Operators read a valve's position from a marker that travels with its stem, under a clear cap. Design the marker; 6,000 a year are needed.

Datum is the shoulder of the nut that carries it, with the valve shut.
- From the shoulder stands an M6 × 1 stud, 14.6 mm long.
- The cover's outer face, where the view begins, is at 32.9 mm.
- The clear cap has a bore that narrows to 13.5 mm, and its roof is at 51.9 mm.
- The stem rises 14 mm. When shut, at most 2 mm may show; when open, at least 10 mm. The marker must never touch the cap.
- It carries no load but its own weight and the jolt at each end of travel. Air around it may come up to 60 °C.
- It should catch the eye from 2 m.

Length settles this piece. At 34 mm its top stands 1.1 mm above the cover when shut and 15.1 mm when open, with 3.9 mm left to the cap's roof.

There is hardly any load, so it is injection moulded in red PA6, coloured right through. The outside tapers from 10.5 mm at the foot to 9 mm at the top, which helps it leave the mould and keeps it well clear of the 13.5 mm bore. The top edge is rounded.

An M6 thread runs 15 mm deep, slightly more than the stud, so the foot seats on the nut's shoulder and sets the height. It is formed by an unscrewing core. A marker round all over would turn with that core, so the foot's face has six radial notches, 1 mm wide and 1 mm deep, for teeth in the stripper ring to hold. They stop 0.5 mm short of the thread, which keeps the teeth off the turning core; the foot still seats on the face left between them. Beyond the thread the hole goes on at 5 mm, narrowing slightly, to 2 mm below the top. Above the notches, this keeps the walls between about 2 and 2.4 mm, where a solid top would sink and cool slowly.

The model, in CadQuery:

```python
"""Indicator."""

from math import radians, tan
import cadquery as cq

DRAFT = tan(radians(0.6))
STUD_D = 6
STUD_PITCH = 1
STUD_L = 14.6
INDICATOR_D, INDICATOR_L, INDICATOR_THREAD_L = 10.5, 34, 15
NOTCHES, NOTCH_W, NOTCH_H, NOTCH_BORE = 6, 1, 1, 7  # the stripper ring's teeth hold the foot here, clear of the turning core


def drafted(d, length):
    return d + 2 * DRAFT * length


INDICATOR_ROOM = [
    (STUD_D, 0),
    (STUD_D, INDICATOR_THREAD_L),
    (STUD_D - STUD_PITCH, INDICATOR_THREAD_L),
    (drafted(STUD_D - STUD_PITCH, STUD_L - INDICATOR_L), INDICATOR_L - 2),
    (0, INDICATOR_L - 2),
]
points = [*INDICATOR_ROOM, (0, INDICATOR_L), (INDICATOR_D - 1.5, INDICATOR_L), (INDICATOR_D, 0)]

notches = (
    cq.Workplane("XY")
    .polarArray(NOTCH_BORE / 2, 0, 360, NOTCHES)
    .rect(INDICATOR_D / 2, NOTCH_W, centered=(False, True))
    .extrude(NOTCH_H)
)

result = (
    cq.Workplane("XZ")
    .polyline([(d / 2, z) for d, z in points])
    .close()
    .revolve(360, (0, 0), (0, 1))
    .edges(">>Z[-2]")  # end of the room
    .fillet(1)
    .faces(">Z")
    .edges()
    .fillet(1.5)
    .cut(notches)
)
```
